Bearing housing for an overhung auger drum, one on each side of a central chain case. Sizes run outward from the case's middle plane.

- Case plate: bore 140 mm, from 25 to 36.5 mm; six M8 threads on a 158 mm circle. Shims of 0.1 to 1 mm, normally 0.5, go under the housing and set the bearing play.
- Taper roller bearing 50 × 80 × 20; the back of its cup lies at 68 mm.
- Beyond it, on a 55 mm sleeve: two seals 55 × 72 × 8, back to back at 82 mm, then one 55 × 80 × 8, with a grease chamber before it.
- The hub's face turns at 106 mm; its shroud, bore 105 mm, reaches back to 94 mm and should form a narrow gap with the housing.
- A sprocket hub, 90 mm across, ends at 25 mm.
- The drum, bore 180 mm, starts at 50 mm; greasing must work with it fitted.
- Radial load 15 kN with a stone jammed at the drum's end. Oil inside, sandy water outside to 30 m. 80 a year.

Bearing and seals must share one axis, so the housing is turned from 304.

A spigot of 139.94 mm centres it in the case. It carries a groove of 135.2 mm root for a 3 mm O-ring, squeezed by 20%. The flange, 176 mm across and 11 mm thick, ends at 48 mm, short of the drum. The inner face is hollowed to 34 mm, 9 mm away from the sprocket hub.

The cup is pressed into a 79.96 mm bore and stops at 68 mm. At 15 kN it bears with 15,000 / (80 × 15.5) = 12 MPa. The seal bores follow, with a 6 mm chamber before the last seal. The nose is 104 mm across, which leaves 0.5 mm under the shroud.

Grease can only enter between case and drum. So the nipple sits in the flange's rim, and three drillings lead on: inward, along the nose and aslant into the chamber. The long one has 3.5 mm of wall on either side, and its open mouth is plugged.

The part in build123d (millimetres):

```python
"""Auger housing."""

import math
from build123d import *

AXLE_RACES = (27.4, 33.5, 34.5)
INNER_SEAL, OUTER_SEAL, SEAL_CHAMBER = (55, 72, 8), (55, 80, 8), 6  # pressure seals, for the full depth of water; grease from the chamber between them leaves under the outer lip
CASE_HALF = 25
CASE_T = 12
CASE_R = (88, 57)
CASE_BORE = 140
CASE_PCD = 158
TAPER = (50, 80, 20)  # taper roller bearing 32010
CUP_SEAT_R = (TAPER[1] - 0.04) / 2
SHIM_T = 0.5  # picked from 0.1 to 1 to give the auger shaft 0.05 of end play
CASE_GROOVE = (135.2, 4)
CASE_FACING = 0.5
AUGER_BEARING_Y = 48
AUGER_SEAL_Y = 82
AUGER_NOSE_R, AUGER_WAY_R, AUGER_HOLLOW = 52, 46, (62, 34)  # the housing's nose, the grease way in its wall, and the radius and floor of its hollow inner face
PITCH = {3: 0.5, 5: 0.8, 6: 1, 8: 1.25, 10: 1.5, 12: 1.75, 16: 2}
X = Vector(1, 0, 0)
Z = Vector(0, 0, 1)


def polar(r, angle, about=(0, 0)):
    return (about[0] + r * math.cos(math.radians(angle)), about[1] + r * math.sin(math.radians(angle)))


def circle_of(count, pcd, first=0, about=(0, 0)):
    return [polar(pcd / 2, first + 360 * k / count, about) for k in range(count)]


def rounded(points, radius=0):
    """Edges along a line of points, with an arc at each inner corner; a corner given as (point, r) has a radius of its own."""
    spots = [(p if isinstance(p[0], Vector) else (Vector(p), radius)) if isinstance(p, tuple) else (p, radius) for p in points]
    edges, last = [], spots[0][0]
    for (a, _), (b, r), (c, _) in zip(spots, spots[1:], spots[2:]):
        u, v = (a - b).normalized(), (c - b).normalized()
        half = math.radians(u.get_angle(v)) / 2
        start, end = b + u * (r / math.tan(half)), b + v * (r / math.tan(half))
        if (start - last).length > 1e-6:
            edges.append(Edge.make_line(last, start))
        if r:
            edges.append(Edge.make_three_point_arc(start, b + (u + v).normalized() * (r / math.sin(half) - r), end))
        last = end
    return edges + ([Edge.make_line(last, spots[-1][0])] if (spots[-1][0] - last).length > 1e-6 else [])


def outline(*corners):
    """A face through corners (x, y) or (x, y, radius); the first is sharp."""
    spots = [(Vector(c[0], c[1]), c[2] if len(c) > 2 else 0) for c in corners]
    face = Face(Wire(rounded(spots + spots[:1])))
    return face if face.normal_at().Z > 0 else -face


def chamfered(profile):
    """Corners (r, z) or (r, z, chamfer) of a half section, as plain points."""
    points = []
    for k, (r, z, *c) in enumerate(profile):
        for other in (profile[k - 1], profile[(k + 1) % len(profile)]) if c else ():
            far = math.dist((r, z), other[:2])
            points.append((r + (other[0] - r) * c[0] / far, z + (other[1] - z) * c[0] / far))
        points += [] if c else [(r, z)]
    return points


def half_section(profile):
    return Plane.XZ * outline(*chamfered(profile))


def groove(d, start, end):
    """Sinks a turned piece to diameter d between two heights."""
    revolve(half_section([(d / 2, start), (d, start), (d, end), (d / 2, end)]), Axis.Z, mode=Mode.SUBTRACT)


def plain(at, along, d, depth):
    return {"at": tuple(at), "along": tuple(along), "d": d, "depth": depth}


def tapped(at, along, d, depth, pitch=None, drill=None):
    pitch = pitch or PITCH[d]
    return plain(at, along, round(d - pitch + 0.01, 1), drill or depth + 3 * pitch) | {"tap": d, "tap_depth": depth, "pitch": pitch}


def drill(spots):
    """Cuts drilled holes with their 118 degree points; a thread stands at its major diameter."""
    cutters = []
    for h in spots:
        r, thread = h["d"] / 2, [(h["tap"] / 2, 0), (h["tap"] / 2, h["tap_depth"]), (h["d"] / 2, h["tap_depth"])] if "tap" in h else [(h["d"] / 2, 0)]
        cutters.append(Plane(h["at"], z_dir=h["along"]) * Solid.revolve(half_section([(0, 0), *thread, (r, h["depth"]), (0, h["depth"] + 0.6 * r)]), 360, Axis.Z))
    add(cutters, mode=Mode.SUBTRACT)


SEAL_WEB_R = AXLE_RACES[1] + 0.5
SEAL_STEP, SEALS_L = INNER_SEAL[2] + SEAL_CHAMBER, INNER_SEAL[2] + SEAL_CHAMBER + OUTER_SEAL[2] + 0.5


def seal_seats(back, way):
    """The bore from its mouth down to the inner seal's shoulder."""
    return [(OUTER_SEAL[1] / 2, back + way * SEALS_L, 0.6), (OUTER_SEAL[1] / 2, back + way * SEAL_STEP), (INNER_SEAL[1] / 2, back + way * SEAL_STEP, 0.6), (INNER_SEAL[1] / 2, back), (SEAL_WEB_R, back)]


CASE_OUT = CASE_HALF + CASE_T
AUGER_FACE, AUGER_FLANGE_T, AUGER_HOUSING_END = CASE_OUT - CASE_FACING, 11, AUGER_SEAL_Y + SEALS_L
AUGER_SEAT, AUGER_SPIGOT_Y, OIL_SEAL_Y = AUGER_FACE + SHIM_T, CASE_HALF + 0.5, AUGER_SEAL_Y - INNER_SEAL[2]
AUGER_FLANGE_Y, CASE_RING_Y, CUP_BACK = AUGER_SEAT + AUGER_FLANGE_T, CASE_HALF + 5, AUGER_BEARING_Y + TAPER[2]
AUGER_HOUSING = [(AUGER_HOLLOW[0], AUGER_SPIGOT_Y, 0.5), (CASE_BORE / 2 - 0.03, AUGER_SPIGOT_Y, 1), (CASE_BORE / 2 - 0.03, AUGER_SEAT), (CASE_R[0], AUGER_SEAT, 0.5), (CASE_R[0], AUGER_FLANGE_Y, 1), (AUGER_NOSE_R, AUGER_FLANGE_Y),
                 (AUGER_NOSE_R, AUGER_HOUSING_END, 1), *seal_seats(AUGER_SEAL_Y, 1)[:3], (INNER_SEAL[1] / 2, OIL_SEAL_Y), (SEAL_WEB_R, OIL_SEAL_Y), (SEAL_WEB_R, CUP_BACK + 3), (36, CUP_BACK + 3), (36, CUP_BACK), (CUP_SEAT_R, CUP_BACK),
                 (CUP_SEAT_R, AUGER_HOLLOW[1], 1), AUGER_HOLLOW]
AUGER_HOUSING_GROOVE = (CASE_GROOVE[0], CASE_RING_Y - CASE_GROOVE[1] / 2, CASE_RING_Y + CASE_GROOVE[1] / 2)
HOUSING_SCREWS = circle_of(6, CASE_PCD, 30)
AUGER_HOUSING_HOLES = [plain((*p, AUGER_FLANGE_Y), -Z, 9, AUGER_FLANGE_T + 1) for p in HOUSING_SCREWS]
CHAMBER_Y, WAY_SLANT = AUGER_SEAL_Y + SEAL_STEP - SEAL_CHAMBER / 2, Vector(*polar(1, -55)).rotate(Axis.X, 90)
AUGER_GREASE_WAYS = [tapped((CASE_R[0], 0, AUGER_SEAT + AUGER_FLANGE_T / 2), -X, 6, 7, drill=CASE_R[0] - AUGER_WAY_R),  # in from the nipple on the flange's rim
                     tapped((AUGER_WAY_R, 0, AUGER_HOLLOW[1]), Z, 6, 7, drill=AUGER_SEAL_Y - AUGER_HOLLOW[1]),  # along the nose, plugged at its mouth
                     plain(Vector(INNER_SEAL[1] / 2, 0, CHAMBER_Y) - WAY_SLANT * 3, WAY_SLANT, 3, 20)]  # aslant into the chamber

with BuildPart() as housing:
    revolve(half_section(AUGER_HOUSING), Axis.Z)
    groove(*AUGER_HOUSING_GROOVE)
    drill(AUGER_HOUSING_HOLES)
    for way in AUGER_GREASE_WAYS:
        drill([way])

result = housing.part
```
